A robot's suspension arm rocks on a fixed pin, and this part is the arm's bearing housing. Yearly need: 600.

Datum: the pin's axis, and the middle of the arm along it.
- Pin: 20 mm, held in lugs whose faces are 160 mm to each side.
- Bushes: one at each end, 20 x 23 x 20 mm, self-lubricating bronze, pressed in, with a flange 30 mm across and 1.5 mm thick. Leave about 0.5 mm of play at each lug.
- The arm's two side plates are 8 mm thick, with inner faces 100 mm from the middle. Their holes follow this part; their lower edge is 28 mm below the axis.
- Load: 6 kN across the pin, up to 4 kN of it on one bush. Motion ±2°.
- The arm is a weldment of structural steel.

Length follows from the lugs: 320 mm, less two flanges and two gaps, is 316 mm. The part is sawn from S355 tube and welded through both side plates.

Outside it is 36 mm, which leaves 10 mm of plate below it and a 6.5 mm wall round each bush. The load enters at the plates and leaves at the bushes, 44 mm further out: 4,000 × 44 = 176 Nm, or 45 MPa in the 36 x 22 mm section. The more loaded bush sees 4,000 / (20 × 20) = 10 MPa, light work for bronze.

Welding pulls a tube out of line, so the seats are finished afterwards. The 22 mm bore clears the pin, and both ends are reamed in line to 23 mm, 24 mm deep. The extra 4 mm gives the reamer its run-out beyond the bush, and a small chamfer guides the bush in.

CAD program (CadQuery, mm):

```python
"""Pivot tube, along the pin's axis z. One end stands on z = 0, so the middle of the arm lies at z = TUBE_L / 2."""

import cadquery as cq

FRAME_T = 4
END_Y = 554
INNER_Y = END_Y - FRAME_T
DRIVE_Y = 380
LUG_T = 10
LUG_PLAY = 0.5
TUBE_D, TUBE_BORE, BUSH_D, BUSH_L, BUSH_FLANGE = 36, 22, 23, 20, (30, 1.5)
LUG_Y = INNER_Y - DRIVE_Y - LUG_T
TUBE_L = 2 * (LUG_Y - LUG_PLAY - BUSH_FLANGE[1])
LEAD_IN = 0.5


def make_pivot_tube():
    tube = cq.Workplane("XY").circle(TUBE_D / 2).circle(TUBE_BORE / 2).extrude(TUBE_L)
    for end in (">Z", "<Z"):
        tube = tube.faces(end).workplane(origin=(0, 0, 0)).hole(BUSH_D, BUSH_L + 4)
    # Seats with a lead-in chamfer.
    return tube.faces("<Z or >Z").edges(cq.selectors.RadiusNthSelector(0)).chamfer(LEAD_IN)


result = make_pivot_tube()
```
